The shirt board of a screen printing press hangs in front of the bench on a single bar, so that a shirt can be pulled round it. Distances are from the bar's rear end.

- The rear end is joined for good to an 8 mm steel flange.
- The board's carrier slides on from the front. Its sleeve is 130 mm long and 76 mm wide inside; a plate closes it above, and 39.5 mm of height is free for the bar.
- The carrier must come to a positive stop with the sleeve's rear edge at 277 mm. Its top plate then reaches to 442 mm and needs support all the way.
- Load: 180 N downwards at 520 mm, up to 175 mm off the centre line.
- The bar's own share of the sinking at that load: at most 0.5 mm.
- Yearly need: 2,000.

This is a cantilever that also twists, so a closed section suits it. I use rectangular tube, 75 x 38 x 2 mm in S355, which nearly fills the sleeve and leaves 0.5 mm of play on each side.

Bending at the flange is 180 × 520 = 94 Nm, or about 17 MPa. Taken as if the tube ran on to the load, it sinks 180 × 520³ / (3 × 210,000 × 107,000) = 0.375 mm. The off-centre load adds 32 Nm of twist, which gives only 3 MPa in a closed tube. It also turns the bar, over its full 460 mm by 31,500 × 460 / (81,000 × 258,000) = 0.00069 rad, and 175 mm off the centre line that is another 0.121 mm. Together the bar's share is 0.375 + 0.121 = 0.496 mm: within the 0.5 mm allowed, but with next to nothing in hand.

The bar is 460 mm long, 18 mm more than the carrier's plate needs. For the stop, a 4 mm pilot hole in one side wall, 272.5 mm from the rear, takes a 4.8 mm tapping screw. Its 9.1 mm head meets the sleeve's edge at 277 mm. Making it takes two square saw cuts and one drilled hole before welding and coating.

CAD program (CadQuery, mm):

```python
"""Platen bar."""

import cadquery as cq

SPINE_WALL = 2  # of the bar, which carries the squeegee's load
SPINE_W = 75
SPINE_H = 38
SPINE_FRONT = -309
FLANGE_T = 8
PLATEN_Y = -425
PLATEN_MID = 242  # from the board's rear edge to the middle of its carrier
BAR_L, BAR_REAR = 460, SPINE_FRONT - 2 * FLANGE_T
PLATE_Y = PLATEN_Y - PLATEN_MID
SLEEVE_L = 130
BAR_SCREW_HEAD = 9.1
BAR_SCREW_PILOT = 4
BAR_SCREW_Y = PLATE_Y + (SLEEVE_L + BAR_SCREW_HEAD) / 2


bore = (
    cq.Workplane("XZ")
    .rect(SPINE_W - 2 * SPINE_WALL, SPINE_H - 2 * SPINE_WALL)
    .extrude(BAR_L)
    .edges("|Y")
    .fillet(SPINE_WALL)
)
screw_hole = (
    cq.Workplane("YZ", origin=(SPINE_W / 2, BAR_SCREW_Y - BAR_REAR, 0))
    .circle(BAR_SCREW_PILOT / 2)
    .extrude(-2 * SPINE_WALL)
)
bar = (
    cq.Workplane("XZ")
    .rect(SPINE_W, SPINE_H)
    .extrude(BAR_L)
    .edges("|Y")
    .fillet(2 * SPINE_WALL)
    .cut(bore)
    .cut(screw_hole)
)

result = bar
```
